Crossed rollers must not rub on each other. Please design the piece that goes between each two in a slow, greased bearing of 36 rollers.

The rollers are 8 mm across and 7.7 long, evenly spaced on a 111 mm circle. Their axes lean 45 degrees, in and out by turns. They run in a square channel, 8 mm on a side, that stands on its corner. The pieces go in one by one through a 12 mm radial hole, by turns with the rollers.

They carry only the push of one roller on the next, at about 20 rpm of the bearing. Grease, warmth and damp must not lock the row, so leave between 2 and 4 mm of play round the whole circle. We use 180,000 a year.

Neighbouring rollers are only about 1.7 mm apart, and they sit on a curve, so the spacer is a thin wedge with its thick corner outward. Its outline is a 7.8 mm square on its corner, which follows the channel with 0.1 mm to spare on each side and can't tumble.

Each face has two crossed seats, 0.3 mm deep. A roller leaning either way fits, so one moulding serves every place in the row. Between the seats about 1.6 mm of material is left.

Each seat stands 0.04 mm off its roller. Over 72 faces that adds up to 2.9 mm of play, inside the range asked for and enough for swelling. PA6 slides well on steel in grease, and at 180,000 a year injection moulding is the plain choice.

CAD program (CadQuery, mm):

```python
"""Spacer. A wedge-shaped pad that fills the square raceway; each face has two crossed seats, so that it fits either roller."""

import math
import cadquery as cq

roller_d = 8
roller_length = 7.7
rollers = 36
roller_circle = 111
spacer_side, spacer_corner, spacer_seat = 7.8, 1, 0.3
spacer_play = 0.04  # at each face, so that the row stays free with spacers that are moulded thick, swollen and warm


def turn(axis, angle):
    """A turn about an axis through the origin."""
    return cq.Location((0, 0, 0), axis, angle)


def roller_place(angle, lean):
    """A roller on the roller circle, its axis leaning 45 degrees in or out."""
    return turn((0, 0, 1), angle) * cq.Location((roller_circle / 2, 0, 0)) * turn((0, 1, 0), 45 * lean)


def spacer_place(angle):
    """A spacer, its z along the roller circle."""
    return turn((0, 0, 1), angle) * cq.Location((roller_circle / 2, 0, 0)) * turn((1, 0, 0), -90)


def spacer_half(x):
    """Half the spacer's thickness, x outside the roller circle: each face lies square to its roller."""
    step = math.radians(180 / rollers)
    return (roller_circle / 2 + x) * math.tan(step) - (roller_d / 2 + spacer_play - spacer_seat) / math.cos(step)


wedge = (
    cq.Workplane("XZ")
    .polyline([(x * spacer_side, z * spacer_half(x * spacer_side)) for x, z in ((-1, -1), (1, -1), (1, 1), (-1, 1))])
    .close()
    .extrude(spacer_side, both=True)
)

spacer = (
    cq.Workplane("XY")
    .box(spacer_side, spacer_side, roller_d)
    .edges("|Z")
    .fillet(spacer_corner)
    .rotate((0, 0, 0), (0, 0, 1), 45)
    .intersect(wedge)
)

for way in (1, -1):
    for lean in (1, -1):
        place = spacer_place(0).inverse * roller_place(way * 180 / rollers, lean)
        seat = cq.Workplane(cq.Plane(place)).cylinder(2 * roller_length, roller_d / 2 + spacer_play)
        spacer = spacer.cut(seat)

result = spacer
```
